- Holds two 18650 cells, 18.6 x 68.8, on a robot car's deck; fingers must lift them out. Datum: middle of the underside; mm.
- Cells along x, opposite ways round, at y ±9.9, z 11; the one at y −9.9 has its plus end toward +x.
- Sprung contacts, 11 N per cell, hang over supports with faces at x −40.2 and 35.6, folded at z 18.5. One at −x joins both cells, its fold 12 wide at y 0; two at +x have folds 4 wide at y ±9.9. Each has a window 3.3 x 2.15 at z 4.3 under each cell's axis to catch it.
- Slide switch 6.7 x 12.7 x 6.4 at x 40.6, top at z 20.55.
- Lid at z 20.6, with two latches down the long sides; hooks 10 wide catch at z 4.5.
- Switch cover: 1.7 tapping screws at (42.2, ±19.4), on pads 5.2 x 0.9.
- Deck screws: M3 at (±25, 0), heads 5.6 x 2.4.
- Two 1.6 leads leave at +x, y −14.3.
- Other screw heads stand at x ±56.
- 10,000 a year.

So many seats and catches in one piece call for moulding: ABS, 91.5 x 46 x 20.6 mm, with 1.5 mm walls.

Partitions at both ends carry the contacts. Each has barbs that snap into the contacts' windows. Barbs and lid catches are undercuts, but openings through the floor beneath them let the mould form them on a straight pull, without slides.

Each long wall has a scallop 22 mm wide, down to z 7.5. That is 3.5 mm below the cell's axis, so a finger gets under its widest part.

The deck screws sit in the valley between the cells, where their heads clear the cells by about 1 mm, so the cells can lie close to the floor in low cradles.

The end beyond one partition takes the switch on ribs, with corner bosses for the cover screws. The leads leave through a notch 3.8 mm wide. Plus and minus are sunk 0.4 mm into each bay's floor.

The part in FreeCAD (millimetres):

```python
"""Battery box."""

import FreeCAD as App
import Part
from FreeCAD import Vector
from math import radians, tan

DRAFT = 1  # degrees, in the cores under the corner bosses
PIN_DRAFT = 0.6  # degrees, on walls and ribs and in the screws' bores
M3_CLEAR = 3.4
TAP_PILOT = 1.35
BOX_L = 91.5
BOX_H = 20.6
BOX_WALL = 1.5
BOX_R = 2
BOX_W = 46
CELL_D = 18.6
CELL_Y = 9.9
CELL_Z = 11
BAY_X, PARTITION_H, CRADLES_X = (-40.2, 35.6), 18.5, (-14, 14)
POLE_X, POLE_L, POLE_W, POLE_DEPTH = 24, 6, 1.2, 0.4  # plus and minus in the floor of each bay
SCALLOP_W, SCALLOP_Z, SCALLOP_R = 22, 7.5, 7  # a finger reaches each cell through its wall
CATCH_W = 12
CATCH_Z = 4.6
TAG_W = 4
LINK_TAG_W = 12
BARB_W = 3
BARB_H = 0.7
BARB_Z = (3.35, 5.2)
CONTACT_SEATS = [(BAY_X[0] - BOX_WALL / 2, 0, LINK_TAG_W), *[(BAY_X[1] + BOX_WALL / 2, s * CELL_Y, TAG_W) for s in (1, -1)]]
BOX_SCREWS, COVER_SCREWS = [(side * 25, 0) for side in (1, -1)], [(42.2, side * 19.4) for side in (1, -1)]
GATE_WELL_D, GATE_WELL = 5, 0.6  # takes the gate's stub, under the box
COVER_PAD = 0.9
BOSS_HALF = 1.7
COVER_PAD_D, COVER_PAD_PLAY = 5.2, 0.2  # the pads under the cover's screws wall in their heads, and sit in seats in the box's corners
BOSS_CORES, BOSS_CORE_D, BOSS_CORE_H = [(42.9, side * 20.1) for side in (1, -1)], 3, 10
SWITCH_X = 40.6
SWITCH_SIZE = (6.7, 12.7, 6.4)
SWITCH_Z = BOX_H - SWITCH_SIZE[2] - 0.05
LEAD_EXIT_Y, LEAD_EXIT_W, LEAD_EXIT_H = -14.3, 3.8, 6.4


def slab(x0, x1, y0, y1, z0, z1):
    return Part.makeBox(x1 - x0, y1 - y0, z1 - z0, Vector(x0, y0, z0))


def rounds(points, d, z0, z1, draft=0):
    """Round posts or holes, d across at z0, that narrow by the draft toward z1."""
    height = abs(z1 - z0)
    way = Vector(0, 0, 1 if z1 > z0 else -1)
    if draft:
        top = d / 2 - height * tan(radians(draft))
        return [Part.makeCone(d / 2, top, height, Vector(x, y, z0), way) for x, y in points]
    return [Part.makeCylinder(d / 2, height, Vector(x, y, z0), way) for x, y in points]


def rectangle(x0, x1, y0, y1, z, r=0):
    """A rectangular wire at height z, with corners of radius r."""
    if not r:
        corners = [(x0, y0), (x1, y0), (x1, y1), (x0, y1), (x0, y0)]
        return Part.makePolygon([Vector(x, y, z) for x, y in corners])
    up = Vector(0, 0, 1)
    return Part.Wire([
        Part.makeLine(Vector(x0 + r, y0, z), Vector(x1 - r, y0, z)),
        Part.makeCircle(r, Vector(x1 - r, y0 + r, z), up, 270, 360),
        Part.makeLine(Vector(x1, y0 + r, z), Vector(x1, y1 - r, z)),
        Part.makeCircle(r, Vector(x1 - r, y1 - r, z), up, 0, 90),
        Part.makeLine(Vector(x1 - r, y1, z), Vector(x0 + r, y1, z)),
        Part.makeCircle(r, Vector(x0 + r, y1 - r, z), up, 90, 180),
        Part.makeLine(Vector(x0, y1 - r, z), Vector(x0, y0 + r, z)),
        Part.makeCircle(r, Vector(x0 + r, y0 + r, z), up, 180, 270),
    ])


def pad(x0, x1, y0, y1, z0, z1, draft=PIN_DRAFT, r=0):
    """A rectangular rib or pocket, of these sizes at z0, that narrows by the draft toward z1."""
    lean = abs(z1 - z0) * tan(radians(draft))
    x0, x1 = sorted((x0, x1))
    y0, y1 = sorted((y0, y1))
    start = rectangle(x0, x1, y0, y1, z0, r)
    end = rectangle(x0 + lean, x1 - lean, y0 + lean, y1 - lean, z1, r - lean if r else 0)
    return Part.makeLoft([start, end], True, True)


def prism(points, way):
    return Part.Face(Part.makePolygon(points + points[:1])).extrude(way)


CENTRE = [(0, 0)]
INNER_X, INNER_Y = BOX_L / 2 - BOX_WALL, BOX_W / 2 - BOX_WALL  # at the rim


def box_notches():
    """Openings through the floor: for the leads, under the lid's catches and under the contacts' barbs."""
    notches = [pad(INNER_X - 1, BOX_L / 2 + 1, LEAD_EXIT_Y - LEAD_EXIT_W / 2, LEAD_EXIT_Y + LEAD_EXIT_W / 2, 0, LEAD_EXIT_H, 3)]
    for s in (1, -1):
        notches.append(pad(-CATCH_W / 2, CATCH_W / 2, s * (INNER_Y - 1), s * (BOX_W / 2 + 1), 0, CATCH_Z, 3))
        for face, way in zip(BAY_X, (1, -1)):
            notches.append(pad(face - way * 0.25, face + way * 1.3, s * CELL_Y - BARB_W / 2 - 0.2, s * CELL_Y + BARB_W / 2 + 0.2, 0, BARB_Z[0], 3))
    return notches


def scallop(s):
    """The finger's way through the long wall on side s."""
    top = SCALLOP_W / 2
    bottom = top - (BOX_H - SCALLOP_Z) / tan(radians(87))
    outline = [(-top, BOX_H), (-bottom, SCALLOP_Z), (bottom, SCALLOP_Z), (top, BOX_H)]
    way = prism([Vector(px, s * (INNER_Y - 1), pz) for px, pz in outline], Vector(0, s * (BOX_WALL + 2), 0))
    corners = [e for e in way.Edges if abs(e.CenterOfMass.z - SCALLOP_Z) < 0.01 and e.BoundBox.YLength > 1]
    return way.makeFillet(SCALLOP_R, corners)


x, y, floor = BOX_L / 2, BOX_W / 2, BOX_WALL
cells = [Part.makeCylinder(CELL_D / 2 + 0.03, BOX_L, Vector(-x, s * CELL_Y, CELL_Z), Vector(1, 0, 0)) for s in (1, -1)]
cradles = [pad(at - 0.6, at + 0.6, -INNER_Y - 0.5, INNER_Y + 0.5, floor, 7).cut(cells) for at in CRADLES_X]

box = pad(-x, x, -y, y, BOX_H, 0, PIN_DRAFT, r=BOX_R)
box = box.cut(pad(-INNER_X, INNER_X, -INNER_Y, INNER_Y, BOX_H, floor, PIN_DRAFT, r=0.8))
box = box.fuse(cradles).removeSplitter()
for face, way in zip(BAY_X, (1, -1)):  # the partitions that the contacts clip on, with their barbs
    box = box.fuse(pad(face, face - way * BOX_WALL, -INNER_Y - 0.5, INNER_Y + 0.5, floor, BOX_H))
    barb = [(-0.5, BARB_Z[0]), (BARB_H, BARB_Z[0]), (BARB_H, BARB_Z[0] + 0.4), (-0.05, BARB_Z[1]), (-0.5, BARB_Z[1])]
    for s in (1, -1):
        points = [Vector(face + way * out, s * CELL_Y - BARB_W / 2, z) for out, z in barb]
        box = box.fuse(prism(points, Vector(0, BARB_W, 0)))
box = box.removeSplitter()
for at, middle, width in CONTACT_SEATS:  # a notch locates each contact
    box = box.cut(slab(at - BOX_WALL, at + BOX_WALL, middle - width / 2 - 0.1, middle + width / 2 + 0.1, PARTITION_H, BOX_H))
for s in (1, -1):  # seats for the switch
    end = s * SWITCH_SIZE[1] / 2
    box = box.fuse(pad(SWITCH_X - 0.6, INNER_X + 0.3, end + s * 0.2, end + s * 1.2, BOX_H - 0.5, floor, -PIN_DRAFT))
    box = box.fuse(pad(SWITCH_X - 0.6, INNER_X + 0.3, end - s * 0.9, end + s * 0.4, SWITCH_Z, floor, -PIN_DRAFT))
for s, (screw_x, screw_y) in zip((1, -1), COVER_SCREWS):  # corner bosses for the switch cover, cored from below
    box = box.fuse(pad(screw_x - BOSS_HALF, INNER_X + 0.3, screw_y - s * BOSS_HALF, s * (INNER_Y + 0.3), BOX_H - COVER_PAD, floor, -PIN_DRAFT))
box = box.removeSplitter()
box = box.cut(rounds(COVER_SCREWS, COVER_PAD_D + COVER_PAD_PLAY, BOX_H, BOX_H - COVER_PAD, 2))
box = box.cut(rounds(COVER_SCREWS, TAP_PILOT + 0.05, BOX_H - COVER_PAD, BOX_H - 9, PIN_DRAFT))
box = box.cut(rounds(BOSS_CORES, BOSS_CORE_D, 0, BOSS_CORE_H, DRAFT))
box = box.cut([scallop(s) for s in (1, -1)])
# which way round the cells go
poles = [(px, py, POLE_W, POLE_L) for px in (-POLE_X, POLE_X) for py in (-CELL_Y, CELL_Y)]
poles += [(POLE_X, -CELL_Y, POLE_L, POLE_W), (-POLE_X, CELL_Y, POLE_L, POLE_W)]
for px, py, length, width in poles:
    box = box.cut(slab(px - length / 2, px + length / 2, py - width / 2, py + width / 2, floor - POLE_DEPTH, floor))
box = box.fuse(rounds(CENTRE, GATE_WELL_D + BOX_WALL, floor, floor + GATE_WELL, 45)).removeSplitter()
box = box.cut(rounds(CENTRE, GATE_WELL_D, 0, GATE_WELL, 45))
box = box.cut(rounds(BOX_SCREWS, M3_CLEAR, 0, floor))
box = box.cut(box_notches())

result = box.removeSplitter()
Part.show(result)
```
